A belt idler must run at a set height above an aluminium deck. The part between them needs designing.

1. The idler's fixed inner race is 6 mm across and 10 mm high. Its middle belongs 10 mm above the deck.
2. An M3 screw passes through race and spacer into the deck.
3. The idler's turning flange begins 0.5 mm above the lower end of the race.
4. The belt pulls sideways with up to 70 N at the idler's middle.
5. The joint must not sink into the deck or tilt.
6. One per machine, 200 machines a year.

The race's lower end lies 10 − 5 = 5 mm above the deck, which sets the length. The remaining choice is how wide to stand.

I use 7 mm outside diameter. That supports the whole 6 mm race, and the turning flange still clears the spacer's top by 0.5 mm. The 3.2 mm bore passes the M3 screw with little sideways play.

A 70 N pull at 10 mm tries to tip the joint with 700 N mm. Over the foot's 3.5 mm radius, 200 N of screw force resists it, which an M3 screw exceeds easily. At 1,000 N of screw force, the ring of 30 mm² presses the deck with 33 MPa, too little to mark it.

The part is drilled and parted from bright 303 bar. Its outside needs no machining, and the steel does not rust in the vapour.

The part in CadQuery (millimetres):

```python
"""Idler spacer."""

import cadquery as cq

BELT_RISE = 5  # half the height of the idler's race
OUT_RISE = 10  # from the deck to the middle of the race
SPACER_D, SPACER_BORE, SPACER_LONG = 7, 3.2, OUT_RISE - BELT_RISE

result = (
    cq.Workplane("XY")
    .circle(SPACER_D / 2)
    .circle(SPACER_BORE / 2)
    .extrude(SPACER_LONG)
)
```
